Hold a robot's cable sleeve above the root of the forearm, where it crosses from one side of the elbow to the other.

Positions count from the elbow axis in the arm's middle plane: x forward, y sideways, z up. The elbow housing offers a machined pad facing forward at x 212, with M6 threads at y −24 and 14, z 350. Below lies the forearm's root flange, Ø238 about a line at z 210.

The sleeve, 45 mm thick, runs along y at x 266. Its bought saddle clamp is 52 mm high, hangs under your part and takes two M6 screws from below at x 233 and 299, y −5. Keep it clear of the flange. The loop that moves with the elbow may snatch at the clamp with 200 N. It works in hot, gritty air; 300 are needed a year.

A pad that faces forward and a clamp that hangs down call for an angle: one piece of 3 mm S355, laser-cut, bent once, drilled and powder-coated.

The flange's top is at z 329. With the shelf's underside at z 388, a 52 mm clamp ends at z 336 and clears it by 7 mm. The shelf runs forward to x 310, 11 mm past the outer clamp screw.

The upright leg is 76 mm wide. Pulling down with 200 N at x 266 puts about 10.5 N m into it. Along the line of its two 6.6 mm screw holes 94 mm³ of section is left, which makes about 110 MPa. S355 carries that without a gusset, so the part stays a single bend.

The clamp's holes are 8.7 mm, for self-clinching M6 nuts pressed in from above. The screws then go up from below and need no spanner on top.

The part in CadQuery (millimetres):

```python
"""Top bracket."""

import cadquery as cq

BRACKET_T = 3
CLINCH = {4: (5.4, 7.9, 2), 6: (8.7, 11, 4)}  # self-clinching nuts: hole, body, height
CLEARANCE = {3: 3.4, 4: 4.5, 5: 5.5, 6: 6.6, 8: 9, 10: 11, 12: 13.5, 16: 17.5, 20: 22}
CLAMP_PITCH = 66
TOP_BRACKET_X, TOP_BRACKET_Y, TOP_BRACKET_Z, TOP_BRACKET_SCREWS = (212, 310), (-86, 36), 388, [(-24, 350), (14, 350)]
TOP_CLAMP = (266, -5)


def bent(plane, foot, corner, end, t):
    """The section of a sheet that rises from foot and bends over to end, with an inside radius of one thickness at the bend."""
    x, z = corner
    return (
        plane.moveTo(x, foot)
        .lineTo(x, z - 2 * t)
        .tangentArcPoint((x + 2 * t, z), relative=False)
        .lineTo(end, z)
        .lineTo(end, z - t)
        .lineTo(x + 2 * t, z - t)
        .tangentArcPoint((x + t, z - 2 * t), relative=False)
        .lineTo(x + t, foot)
        .close()
    )


def pierce(plane, points, d, reach=4):
    """Laser-cut holes through the sheet that lies at the plane."""
    return plane.pushPoints(points).circle(d / 2).extrude(reach, both=True)


(back, tip), (far, near), z = TOP_BRACKET_X, TOP_BRACKET_Y, TOP_BRACKET_Z + BRACKET_T

flange = bent(cq.Workplane("XZ", origin=(0, near, 0)), 338, (back, z), back + 20, BRACKET_T).extrude(40 + near)
plate = cq.Workplane("XY").box(tip - back - 2 * BRACKET_T, near - far, BRACKET_T, centered=False).translate(
    (back + 2 * BRACKET_T, far, TOP_BRACKET_Z)
)
screws = pierce(cq.Workplane("YZ", origin=(back, 0, 0)), TOP_BRACKET_SCREWS, CLEARANCE[6])
clinch_nuts = pierce(
    cq.Workplane("XY", origin=(*TOP_CLAMP, TOP_BRACKET_Z)),
    [(x * CLAMP_PITCH / 2, 0) for x in (-1, 1)],
    CLINCH[6][0],
)

bracket = flange.union(plate).cut(screws).cut(clinch_nuts)

result = bracket
```
